Each track frame of a 4.2 t robot has two upright steel side plates, 220 mm apart, and the outer one is carried only from the inner. Near the rear they need a tie. Heights are from the ground and distances rearward from the last roller's axle, which is 145 mm high and has a roller of 80 mm radius. The rear idler's rim begins at 105 mm, and the outer plate ends 347 mm up. During assembly a socket for an M16 bolt must pass through, centred between the plates at a height of 295 mm. The outer plate takes half the track's load, 10.4 kN, and skid turns add 15 kN sideways. Mud gets everywhere. Sixty a year.

A flat plate across the gap is enough: 220 × 130 × 12 mm in S355, laser-cut and welded along its short edges.

It stands upright just behind the roller, from 215 to 345 mm high. There its lower edge clears the roller, and its top stays below the outer plate's edge. The ground pushes the outer plate up through the rollers, and standing on edge, the web resists this with its full height. If it carried the whole 10.4 kN alone, the seam would see 10,400 × 220 / (12 × 130² / 6) = 68 MPa.

The socket gets a 40 mm hole, 15 mm above the plate's middle. Beside it 90 × 12 mm of section remains, so the 15 kN from a skid turn makes 14 MPa. The push from the ground, not the side load, sets the height.

CAD program (CadQuery, mm):

```python
"""Frame web, drawn lying flat: y points up and z forward once it is fitted.

Its origin is the middle of the rear face, 280 mm above the ground and 85 mm behind the last roller's axle.
The 485 in FRAME_WEB_AT counts from the robot's own origin, 400 mm ahead of that axle.
"""

import cadquery as cq

FRAME_GAP = 220
FRAME_IN_T = 12
ADJUSTER_Z = 295
FRAME_WEB_AT = (485, 280)


result = (
    cq.Workplane("XY")
    .rect(FRAME_GAP, 130)
    .moveTo(0, ADJUSTER_Z - FRAME_WEB_AT[1])
    .circle(40 / 2)
    .extrude(FRAME_IN_T)
)
```
